This plate closes the underside of a racing quadcopter's frame and carries its nose. Datum: middle of the board stack, x toward the tail, all points mirrored in y.

Four arms lie on top of it. M3 button-head screws come up from below at (-15.25, 15.25), (15.25, 15.25), (-17.6, 28.0), (19.1, 27.7), (-31.6, 28.5) and (33.1, 26.4). Two 5 mm nose posts with M3 threads stand on it at (-110, 19); a camera hangs between them.

At full thrust the inner end of each arm presses down with about 65 N near the plate's middle, some 17 mm from the screws at (-15.25, 15.25) and (15.25, 15.25). The nose also takes head-on knocks. The craft lands on the screw heads, on dry grass and dust. Every gram counts. We need 3,000 a year.

The plate has to be stiff, light and flat, so it is routed from 2 mm carbon-fibre laminate. At this volume that needs only a cutting path.

The outline follows the screws. Around the arm and post screws it is drawn at 4.6 mm radius, which leaves 3 mm of laminate outside each 3.2 mm hole. Between them the edge is hollowed, to y = 25 at the sides and x = 31 at the tail, because nothing bears there. The arms' 65 N lands some 17 mm from the four inner screws, so it has a short way to go.

Forward, a tongue carries the nose posts. It is 32 mm wide at its neck, nearly the 38 mm spacing of the posts, so a knock on one post meets a broad strip. Three 12 x 6.5 mm slots and a 9 mm hole on the centre line take out about 0.8 g. There are also a pair of 3.2 mm and a pair of 2.2 mm holes in the tongue.

The part in build123d (millimetres):

```python
"""Lower plate."""

import math
from build123d import *

BUTTON_HEAD = 1.65  # the craft rests on the heads of its M3 screws
PLATE_T = 2
ARM_T = 6
Z_LOWER = BUTTON_HEAD
Z_ARM = Z_LOWER + PLATE_T
Z_MIDDLE = Z_ARM + ARM_T
M3_CLEAR, M2_CLEAR = 3.2, 2.2
STACK_PITCH = 30.5
FRONT_SWEEP = 57
REAR_SWEEP = 50
ARM_POST_HOLE, ARM_NUT_HOLE = (20, -6.5), (12, 5)
NOSE_POST = (-110, 19)


def both(*points):
    """Each point, and its twin across the centre line."""
    return [(x, side * y) for x, y in points for side in (-1, 1)]


def square(pitch, x=0):
    return both((x - pitch / 2, pitch / 2), (x + pitch / 2, pitch / 2))


def arm_place(root, heading, flipped):
    return Pos(*root, Z_ARM + ARM_T / 2) * Rot(0, 0, heading) * Rot(180 * flipped, 0, 0)


STACK = square(STACK_PITCH)
CORNERS = {"front left": (STACK[0], FRONT_SWEEP - 180, False, -1, -12),
           "front right": (STACK[1], 180 - FRONT_SWEEP, True, 1, -12),
           "rear right": (STACK[3], REAR_SWEEP, False, -1, 1.5),
           "rear left": (STACK[2], -REAR_SWEEP, True, 1, -7.5)}
ARMS = [arm_place(*corner[:3]) for corner in CORNERS.values()]


def on_arm(k, x, y, z=0):
    """A point of arm k, z above its upper face."""
    p = (ARMS[k] * Pos(x, y)).position
    return p.X, p.Y, Z_MIDDLE + z


MID_POSTS = [on_arm(k, *ARM_POST_HOLE)[:2] for k in range(4)]
ARM_NUTS = [on_arm(k, *ARM_NUT_HOLE)[:2] for k in range(4)]


def contour(bends):
    """A face bounded by arcs (x, y, r) and the tangents between them, anticlockwise; r < 0 is a hollow bend."""
    ends = []
    for (x0, y0, r0), (x1, y1, r1) in zip(bends, bends[1:] + bends[:1]):
        way = math.atan2(y1 - y0, x1 - x0) - math.asin((r1 - r0) / math.hypot(x1 - x0, y1 - y0))
        out = Vector(math.sin(way), -math.cos(way))
        ends.append((Vector(x0, y0) + out * r0, Vector(x1, y1) + out * r1, Vector(math.cos(way), math.sin(way))))
    edges = []
    for (a, b, way), (c, _, _) in zip(ends, ends[1:] + ends[:1]):
        edges += [Edge.make_line(a, b), Edge.make_tangent_arc(b, way, c)]
    return Face(Wire(edges))


def symmetric(half):
    """The contour whose +y half is given from tail to nose."""
    return contour(half + [(x, -y, r) for x, y, r in half[::-1] if y])


with BuildPart() as plate:
    with BuildSketch():
        add(symmetric([(56, 0, -25), (*MID_POSTS[2], 4.6), (*ARM_NUTS[2], 4.6), (0.8, 42, -17), (*ARM_NUTS[1], 4.6),
                       (*MID_POSTS[1], 4.6), (-46, 23, -6), (-55, 14.5, 4), (-68, 31, -15), (-84, 16, 4), (-96, 28, -10),
                       (*NOSE_POST, 4.6), (-113.5, 9.2, -4), (-112.5, 0, 4.2)]))
        with Locations((-86, 0), (-57, 0), (-40, 0)):
            SlotOverall(12, 6.5, rotation=90, mode=Mode.SUBTRACT)
        with Locations((-72, 0)):
            Circle(4.5, mode=Mode.SUBTRACT)
    extrude(amount=PLATE_T)
    with Locations(*both(NOSE_POST, (-55, 13)), *MID_POSTS, *ARM_NUTS, *STACK):
        Hole(M3_CLEAR / 2)
    with Locations(*both((-63, 10))):
        Hole(M2_CLEAR / 2)

result = plate.part
```
